A toy robot is carried by a headphone-shaped handle over its head, made as two halves. This is the rear half.

From the head's centre, y rearward, z up, in mm:
- Front half: seam y 0. The grip there spans radius 76.4 to 88, to 40° each side of upright. Its screw blocks face y −1 at (±36.1, 74.1), for 2.6 screws.
- Head: crown at z 64.5. Its sockets take legs between radius 67.9 and 72.7 about (0, 14.3), 46° to 63° from upright, 10.1 deep. Pegs of 3.6 stand at (±59.5, 43.5), from y 4 rearward.
- Blue cap on top: oval 33.6 × 16, foot at z 81.5. Two tabs, 7 wide and 1.8 thick, reach x ±19.8 and must be held.
- A child lifts with 70 N, half of it on this piece.

Yearly need: 60,000. No sharp edges in the hand.

With 35 N to carry and a child's hand round it, this half can be a light hollow shell. It is ABS, injection moulded in polished steel and parted at the seam, with a wall of about 1.8 and a rounded section 13 deep.

Each leg ends in an eye, 7 across, that slips over the head's peg. It takes 17.5 N. Over the 6 mm that the peg fills, its two sides of 1.4 carry 17.5 / (2 × 1.4 × 6) = 1 MPa. The eye is trapped once the head is shut, so the legs need no screws.

Two blocks run from wall to wall of the grip and hold sunk screw wells. Their collars stand 1 mm past the seam and seat on the front half's blocks, so the screws do not draw the thin walls together. The wells, 5.6 wide, open through the curved back of the grip, where plain rims would be edges of about 50°, too sharp for a child's hand. So the rims are rounded by 0.5.

Two notched ribs beside the cap's opening close over its tabs, and the cap needs no glue.

CAD program (CadQuery, mm):

```python
"""Handle rear."""

import math
import cadquery as cq

RIB = 1.3
DRAFT = 0.6
PLAY = 0.15
FAR = 70  # a feature that runs on until it meets the shell
BOSS = 5.4
CLEAR = 2.9
WELL = 5.4
WELL_EDGE = 0.5  # rounds the wells' rims, which lie in the hand
SEAT = 2
JOINT_Y = -1  # this half's screw wells meet the front half's blocks at y = -1
GRIP_ANGLE, GRIP_WALL, GRIP_CORNER = 40, 1.8, 2.5
GRIP = [(88, 0), (87.6, -6), (86.5, -10.8), (83.8, -13), (79.6, -11.8), (77.1, -8), (76.4, 0)]  # radius and y round the front half of its section
GRIP_ROOM = [(86.2, 0), (85.8, -6), (85, -9.7), (83.5, -11.1), (80.6, -10.2), (78.8, -7.2), (78.2, 0)]
BAND_Z, BAND_R, BAND_HALF, BAND_RIDGE, BAND_ANGLES = 14.3, (68, 72), 10, (0.6, 3.5), (46, 63)
HANDLE_EYE, HANDLE_EYE_D, HANDLE_PEG = (59.5, 43.5), 7, 3.6
HANDLE_SCREW_R, HANDLE_SCREW_ANGLE = 82.4, 26
HANDLE_SCREWS = [(s * HANDLE_SCREW_R * math.sin(math.radians(HANDLE_SCREW_ANGLE)), HANDLE_SCREW_R * math.cos(math.radians(HANDLE_SCREW_ANGLE))) for s in (1, -1)]
CAP = (16.8, 8)
CAP_TOP = 93
CAP_FOOT, CAP_TAB = 81.5, (4, 7, 1.8)
AHEAD = (0, -1, 0)
BEHIND = (0, 1, 0)


def lean(length, draft=DRAFT):
    return length * math.tan(math.radians(draft))


def pillar(at, way, length, d, draft=DRAFT):
    """A boss or a hole, d across at its start and widening by its draft."""
    at, way = cq.Vector(*at), cq.Vector(*way)
    if draft:
        solid = cq.Solid.makeCone(d / 2, d / 2 + lean(length, draft), length, at, way)
    else:
        solid = cq.Solid.makeCylinder(d / 2, length, at, way)
    return cq.Workplane(obj=solid)


def web(at, length, wide, high, draft=DRAFT):
    """A rib or a slot running ahead, wide (along x) by high at its start and growing by its draft."""
    more = lean(length, draft)
    wedge = cq.Solid.makeWedge(wide, length, high, -more, -more, wide + more, high + more, cq.Vector(-wide / 2, 0, -high / 2))
    return cq.Workplane(obj=wedge).rotate((0, 0, 0), (1, 0, 0), 180).translate(at)


def both_sides(shape):
    return shape.mirror("YZ", union=True)


def swung(points, z, start, stop, inset=0, smooth=False):
    """A section of (radius, y) revolved about a line along y at height z, between two angles from the upright. Its ends have draft."""
    section = cq.Workplane("ZY", origin=(0, 0, z))
    section = section.spline(points) if smooth else section.polyline(points)
    ring = (
        section.close()
        .revolve(stop - start + 6, (0, 0, 0), (0, 1, 0))
        .rotate((0, 0, z), (0, 1, z), start - 3)
    )
    apex = z + inset / math.sin(math.radians(stop))
    corners = [(2 * FAR * math.sin(math.radians(turn)), apex + 2 * FAR * math.cos(math.radians(turn))) for turn in (stop, start)]
    sector = cq.Workplane("XZ", origin=(0, 1, 0)).polyline([(0, apex), *corners]).close().extrude(16, taper=2)
    return ring.intersect(sector)


def handle_band():
    """The front half of the left leg, from the grip down into the head."""
    (inner, outer), (ridge, ridge_half), half = BAND_R, BAND_RIDGE, BAND_HALF
    section = [(inner, 0), (inner + 0.2, -half), (outer - 0.6, -half), (outer - 0.1, -ridge_half - 0.5), (outer + ridge - 0.1, -ridge_half), (outer + ridge, 0)]
    return swung(section, BAND_Z, *BAND_ANGLES)


def grip_body(depth=0):
    """The grip swung over the head: its outside at depth 0, its hollow at depth 1."""
    section = [(r + (r_in - r) * depth, y + (y_in - y) * depth) for (r, y), (r_in, y_in) in zip(GRIP, GRIP_ROOM)]
    return swung(section, 0, -GRIP_ANGLE, GRIP_ANGLE, GRIP_WALL * depth, smooth=True)


def grip_blocks(wide):
    """A block from wall to wall of the grip for each of its screws."""
    block = web((0, 0, HANDLE_SCREW_R), 15, wide, 14, 1).rotate((0, 0, 0), (0, 1, 0), HANDLE_SCREW_ANGLE)
    return both_sides(block.intersect(grip_body(0.5)))


def cap_prism(grow, z):
    foot, top = lean(CAP_FOOT - z, 2), -lean(CAP_TOP + 1 - CAP_FOOT, 2)
    return (
        cq.Workplane("XY", origin=(0, 0, z))
        .ellipse(CAP[0] + grow + foot, CAP[1] + grow + foot)
        .workplane(offset=CAP_TOP + 1 - z)
        .ellipse(CAP[0] + grow + top, CAP[1] + grow + top)
        .loft(ruled=True)
    )


def handle_half():
    eye = (HANDLE_EYE[0], 0, HANDLE_EYE[1])
    band_room = [(BAND_R[0] + 1.4, 0), (BAND_R[0] + 1.5, -7), (BAND_R[1] - 1.4, -7), (BAND_R[1] - 1.2, 0)]
    rib_x = CAP[0] + CAP_TAB[0] / 2 + 0.3  # a notched rib takes each tab of the cap
    rib = web((rib_x, 0, CAP_FOOT), 15, RIB, 20).intersect(grip_body(0.5))
    return (
        grip_body()
        .edges("%BSPLINE")
        .fillet(GRIP_CORNER / 2)
        .union(both_sides(handle_band()))
        .union(both_sides(pillar(eye, AHEAD, BAND_HALF, HANDLE_EYE_D, -DRAFT)))
        .cut(grip_body(1))
        .cut(both_sides(swung(band_room, BAND_Z, BAND_ANGLES[0] + 2, BAND_ANGLES[1] - 3)))
        .cut(both_sides(pillar(eye, AHEAD, BAND_HALF, HANDLE_PEG + 0.2)))
        .union(both_sides(rib))
        .cut(web((0, 0, CAP_FOOT + CAP_TAB[2] / 2), CAP_TAB[1] / 2 + PLAY, 2 * (rib_x + 1), CAP_TAB[2] + 0.2, 0))
        .cut(cap_prism(PLAY, CAP_FOOT - 0.2))
    )


handle = handle_half().union(grip_blocks(WELL + 2 * RIB)).rotate((0, 0, 0), (0, 0, 1), 180)
for x, z in HANDLE_SCREWS:
    handle = (
        handle.union(pillar((x, 0, z), AHEAD, 1, BOSS + 0.6, -5))  # these collars seat on the front half's blocks
        .cut(pillar((x, JOINT_Y + SEAT, z), BEHIND, FAR, WELL))
        .cut(pillar((x, JOINT_Y - 1, z), BEHIND, SEAT + 2, CLEAR, 0))
    )
# the wells' rims, in the back of the grip
handle = handle.edges().filter(lambda e: e.BoundingBox().ymin > 11 and abs(e.Center().x) < 45).fillet(WELL_EDGE)

result = handle
```
